A small solenoid trips a circuit breaker on short circuit; this part carries its winding and guides its plunger. Heights are from the inner face of the steel yoke's lower leg, which is 1 mm thick and has an open slot 8.3 mm wide; the upper leg's inner face is at 17.0 mm. The yoke's back is 7.5 mm from the axis and the case walls are 15.4 mm apart. The plunger, 6.0 mm in diameter, rests with its lower end at -1.5 mm and rises 3.5 mm. A fixed core, tapering from 6.2 to 6.4 mm, enters from above down to 10.5 mm. The winding is 72 turns of 0.71 mm enamelled wire in four layers, with its first end leaving downward. It gives off about 0.4 W. Yearly quantity: 900,000.

The winding sets the length: 18 turns per layer need 13.7 mm between the flanges, and four layers need 3 mm of depth. On an 8.2 mm barrel this gives flanges of 14.6 mm, which clear the yoke's back by 0.2 mm.

The barrel runs down through the yoke's slot and is closed by a 1 mm floor, on which the plunger rests. Two feet stand on the lower leg and the top meets the upper one, so the yoke holds the bobbin endways. The bore widens from 6.2 to 6.6 mm toward the top. That is its draft, and it also matches the tapered core. The wall under the winding is 0.8 to 1.0 mm.

PBT-GF30 V0 takes the heat and the pull of winding. Two mould jaws form the space between the flanges, and a 1.2 mm notch lets the wire out. It reaches in to the barrel, 4.1 mm from the axis, where the first turn starts. The wire lies within the 0.9 mm flange, on top of a foot, and turns down beyond the edge of the yoke's leg, 6.0 mm from the axis. A notch only as deep as that edge would end 1.9 mm short of the barrel; the wire would climb the flange's inner face and take about 0.76 mm from the layers above, which fill the whole 13.7 mm.

The part in build123d (millimetres):

```python
"""Bobbin."""

from build123d import *

COIL_D = 14.2
COIL_L = 13.7
BOBBIN_D = 8.2
COIL_Z, FLANGE_T, BOBBIN_L = 1.9, 0.9, 17


def outline(*points, mode=Mode.ADD):
    face = Face(Wire.make_polygon(points))
    add(face if face.normal_at().Z > 0 else -face, mode=mode)


def rects(*boxes, mode=Mode.ADD):
    for x0, y0, x1, y1 in boxes:
        outline((x0, y0), (x1, y0), (x1, y1), (x0, y1), mode=mode)


def turned(profile):
    with BuildPart() as part:
        with BuildSketch(Plane.XZ):
            outline(*profile)
        revolve(axis=Axis.Z)
    return part.part


r, flange, low, top = BOBBIN_D / 2, COIL_D / 2 + 0.2, COIL_Z - FLANGE_T, COIL_Z + COIL_L
spool = turned([(0, -2.5), (r - 0.05, -2.5), (r, low), (flange - 0.05, low), (flange, COIL_Z), (r, COIL_Z), (r, top), (flange - 0.05, top),
                (flange, top + FLANGE_T), (5.5, top + FLANGE_T), (5, BOBBIN_L), (3.3, BOBBIN_L), (3.1, -1.5), (0, -1.5)])
with BuildPart() as part:
    add(spool)
    with BuildSketch(Plane.XY.offset(low)):  # feet on the yoke's fork
        rects((-3, 3.6, 3, 5.6), (-3, -5.6, 3, -3.6))
    extrude(amount=-low)
    with BuildSketch(Plane.XY.offset(low)):  # notch for the wire's first end, from the barrel outward
        rects((-0.6, -8, 0.6, 0))
        Circle(r, mode=Mode.SUBTRACT)
    extrude(amount=FLANGE_T, mode=Mode.SUBTRACT)

result = part.part
```
